- Fixed to a propeller's shaft on a toy; speeds it up from a slower shaft beside it.
- Own shaft: 5 mm dowel. No slip is allowed here.
- Mating wheel, 31.5 mm from centre to centre: 11 involute teeth, module 3.5, pressure angle 25 degrees, profile shift -0.25 module, tip radius 21.9 mm, root radius 14.2 mm, 3 mm thick.
- The wheel slips on its own shaft at about 0.2 N m, which caps the load.
- Half a turn to and fro at each push. Holes have 0.4 mm of play.
- Glue is available; no lubricant, indoor air.
- We need 20,000 each year.

Seven teeth follow from the distance: 18 at module 3.5, less the wheel's 11. The propeller turns 11/7 as far as the driving shaft.

A gear this small has weak, easily undercut roots. I shift its profile outward by 0.25 module, which thickens the teeth and matches the wheel's opposite shift. The shift also narrows the tips. At full height they would come to a point, less than 0.1 mm wide, so I cut the addendum to 0.9 module. The tip radius becomes 16.3 mm, with a land of about 0.8 mm that plywood can hold.

The root radius of 8.9 mm clears the wheel's tips by 0.7 mm and leaves 6.4 mm of wood round the bore. The teeth are thinned by 0.25 mm for backlash.

The piece is routed from 3 mm plywood. The bore is 5.1 mm, so the gear slides on the dowel and is glued.

CAD program (FreeCAD, mm):

```python
"""Small gear."""

from math import acos, cos, degrees, hypot, pi, radians, sin, tan

import FreeCAD as App
import Part
from FreeCAD import Vector

PLY = 3
GLUED_HOLE = 5.1
CORNER = 0.8  # inside corners are routed, not die-cut
PRESSURE_ANGLE, BACKLASH = 25, 0.5
GEAR_MODULE = 3.5
SMALL_TEETH = 7
GEAR_SHIFT, SMALL_ADDENDUM, GEAR_DEDENDUM = 0.25, 0.9, 1.2  # contact ratio 1.18, and 1.09 with both shafts pushed apart in their holes


def polar(r, angle):
    return Vector(r * cos(radians(angle)), r * sin(radians(angle)), 0)


def outline(*runs):
    """A closed outline. A run is a point, or more points of a curve; straight lines join the runs."""
    runs = [run if isinstance(run, list) else [run] for run in runs]
    edges = []
    for run, following in zip(runs, runs[1:] + runs[:1]):
        if len(run) > 1:
            curve = Part.BSplineCurve()
            curve.interpolate(run)
            edges.append(curve.toShape())
        edges.append(Part.LineSegment(run[-1], following[0]).toShape())
    return Part.Face(Part.Wire(edges))


# Involute teeth, the first on +x; their heights and the profile shift are in modules.
pitch, slope = GEAR_MODULE * SMALL_TEETH / 2, tan(radians(PRESSURE_ANGLE))
base = pitch * cos(radians(PRESSURE_ANGLE))
tip = pitch + (SMALL_ADDENDUM + GEAR_SHIFT) * GEAR_MODULE
root = pitch - (GEAR_DEDENDUM - GEAR_SHIFT) * GEAR_MODULE
flank = [base + (tip - base) * share for share in (0, 0.1, 0.3, 0.6, 1)]


def involute(r):
    angle = acos(min(1, base / r))
    return tan(angle) - angle


def half(r):
    return degrees((pi / 2 + 2 * GEAR_SHIFT * slope) / SMALL_TEETH - BACKLASH / 4 / pitch + involute(pitch) - involute(r))


runs = []
for angle in (360 * k / SMALL_TEETH for k in range(SMALL_TEETH)):
    runs += [polar(root, angle - half(base)), [polar(r, angle - half(r)) for r in flank],
             [polar(r, angle + half(r)) for r in reversed(flank)], polar(root, angle + half(base))]

piece = outline(*runs).extrude(Vector(0, 0, PLY))

# the cutter's radius in the inside corners, at the roots of the teeth
inside = [e for e in piece.Edges
          if abs(e.CenterOfMass.z - PLY / 2) < 1e-4 and abs(hypot(e.CenterOfMass.x, e.CenterOfMass.y) - root) < 1e-3]
piece = piece.makeFillet(CORNER, inside)

result = piece.cut(Part.makeCylinder(GLUED_HOLE / 2, PLY + 2, Vector(0, 0, -1)))
Part.show(result)
```
